- A therapist steadies and lifts a 19.5 kg exoskeleton by two handles on its backpack. This is the one on the wearer's left.
- Datum: mid-plane of the pack, axis of the upper bar.
- Two flat aluminium bars, 20 mm high and 12 mm deep, stick out of the pack's side at 106 mm and end at 152 mm. The lower one is 118 mm below the upper. Each has an M4 thread from below, 142 mm from the mid-plane.
- The hand needs an upright grip about 165 mm behind the bars, with at least 80 mm of straight length for a sleeve.
- Worst load: one hand lifts the whole robot, 191 N at the grip.
- Worn on the back, so weight counts. Wiped clean, indoors.
- Quantity: 50 a year.

I run one continuous bow from bar to bar, so both arms share the pull. Even if one arm took it all, 191 N x 165 mm = 31.5 N m over about 2,500 mm³ gives 13 MPa. Sintered PA12 breaks at about 45 MPa.

The section is 30 mm square with 11 mm corners, which fills the hand, and a 23 mm bore saves weight. A curved hollow loop would need a split mould and a joint. Powder printing makes it in one piece, and three 4 mm holes under the lower arm help to empty it. It is then painted.

Each end slips over its bar, with 0.3 mm of room at the sides and above. The M4 screw from below pulls the bar down on the pocket's floor and takes up the play in height. The room at the sides stays, and there only the screw's clamping holds the bar. Its head sits in a 2.5 mm recess. Bends of 18 mm radius leave 83 mm of straight grip. Two shallow grooves run under the lower arm.

The model, in FreeCAD:

```python
"""Handle left. X runs from the pack's mid-plane to the wearer's left, Y rearward and Z up; the upper bar's axis is at Y = 163, Z = 458."""

import math
import FreeCAD as App
import Part
from FreeCAD import Vector

CLEAR = {2.5: 2.9, 3: 3.4, 4: 4.5, 5: 5.5, 6: 6.6}
COUNTERBORE = {3: 6.2, 4: 8, 5: 10, 6: 11}

PACK_HALF = 106
HANDLE_Z = (458, 340)
HANDLE_BAR = (20, 12)
HANDLE_BAR_Y = 157
HANDLE_BAR_HALF = 152
HANDLE_X = 176
HANDLE_SECTION = 30
HANDLE_R = 11
HANDLE_BEND = 18
GRIP_Y = 328
GRIP_Z = (425, 304)
HANDLE_Y = HANDLE_BAR_Y + HANDLE_BAR[1] / 2
HANDLE_SCREW_X, HANDLE_SEAM = 142, 35
HANDLE_HOLES = [(HANDLE_X - 3, 8, 20), (HANDLE_X, 92, 35), (HANDLE_X, 135, 48)]  # under the lower arm: X, how far back, how far down


def fillet_runs(corners, radius, closed=True):
    """Lines (start, end) and arcs (start, middle, end) through corners."""
    turns = []
    for k, here in enumerate(corners):
        if not closed and k in (0, len(corners) - 1):
            turns.append((here,))
            continue
        back = (corners[k - 1] - here).normalize()
        on = (corners[(k + 1) % len(corners)] - here).normalize()
        half = back.getAngle(on) / 2
        reach = radius / math.tan(half)
        middle = here + (back + on).normalize() * (radius / math.sin(half) - radius)
        turns.append((here + back * reach, middle, here + on * reach))
    runs = []
    for k, turn in enumerate(turns):
        if len(turn) == 3:
            runs.append(turn)
        following = turns[(k + 1) % len(turns)][0]
        if (closed or k < len(turns) - 1) and (following - turn[-1]).Length > 1e-6:
            runs.append((turn[-1], following))
    return runs


def edges_of(runs):
    return [Part.makeLine(*run) if len(run) == 2 else Part.Arc(*run).toShape() for run in runs]


def rectangle(x, y0, y1, z0, z1):
    """The corners of a rectangle across X."""
    return [Vector(x, y0, z0), Vector(x, y1, z0), Vector(x, y1, z1), Vector(x, y0, z1)]


def bore(point, *steps):
    """A stepped hole up into a face that looks down: steps of (diameter, depth)."""
    drill = [Part.makeCylinder(diameter / 2, depth, point) for diameter, depth in steps]
    return drill[0].multiFuse(drill[1:]) if len(drill) > 1 else drill[0]


def counterbored(point, size, sunk, through):
    return bore(point, (COUNTERBORE[size], sunk), (CLEAR[size], through))


def handle_course(start, stop=None):
    """Out from the backpack, back to the grip, and in again. With stop: that share of the lower arm."""
    upper, lower = HANDLE_Z
    knee = HANDLE_Y + 40
    corners = [
        Vector(start, HANDLE_Y, upper),
        Vector(HANDLE_X, HANDLE_Y, upper),
        Vector(HANDLE_X, knee, upper),
        Vector(HANDLE_X, GRIP_Y, GRIP_Z[0]),
        Vector(HANDLE_X, GRIP_Y, GRIP_Z[1]),
        Vector(HANDLE_X, knee, lower),
        Vector(HANDLE_X, HANDLE_Y, lower),
        Vector(start, HANDLE_Y, lower),
    ]
    if stop:
        corners = corners[::-1]
        corners = [*corners[:3], corners[2] + (corners[3] - corners[2]) * stop]
    return Part.Wire(edges_of(fillet_runs(corners, HANDLE_BEND, closed=False)))


def sweep(profile, path):
    return path.makePipeShell([profile], True, False)


height, depth = HANDLE_BAR
half = HANDLE_SECTION / 2
start = PACK_HALF + 0.3
corners = rectangle(start, HANDLE_Y - half, HANDLE_Y + half, HANDLE_Z[0] - half, HANDLE_Z[0] + half)
handle = sweep(Part.Wire(edges_of(fillet_runs(corners, HANDLE_R))), handle_course(start))

start = HANDLE_BAR_HALF + 1
circle = Part.makeCircle(half - 3.5, Vector(start, HANDLE_Y, HANDLE_Z[0]), Vector(1, 0, 0))
handle = handle.cut(sweep(Part.Wire([circle]), handle_course(start)))

for z in HANDLE_Z:
    handle = handle.cut(Part.makeBox(
        HANDLE_BAR_HALF + 2 - PACK_HALF, depth + 0.6, height + 0.3,
        Vector(PACK_HALF, HANDLE_Y - depth / 2 - 0.3, z - height / 2)))
    handle = handle.cut(counterbored(Vector(HANDLE_SCREW_X, HANDLE_Y, z - half), 4, 2.5, 6))

for x, y, drop in HANDLE_HOLES:
    handle = handle.cut(bore(Vector(x, HANDLE_Y + y, HANDLE_Z[1] - drop), (4, 12)))

# the seams of the lower arm's underside
flat, depth = half - HANDLE_R, HANDLE_R * math.cos(math.radians(HANDLE_SEAM))
start = HANDLE_BAR_HALF + 4
z = HANDLE_Z[1] - flat - depth
for side in (1, -1):
    y = HANDLE_Y + side * (flat + HANDLE_R * math.sin(math.radians(HANDLE_SEAM)))
    corners = rectangle(start, y - 0.4, y + 0.4, z - 0.8, z + 0.8)
    seam = Part.makePolygon([*corners, corners[0]])
    handle = handle.cut(sweep(seam, handle_course(start, 0.85)))

result = handle.removeSplitter()
Part.show(result)
```
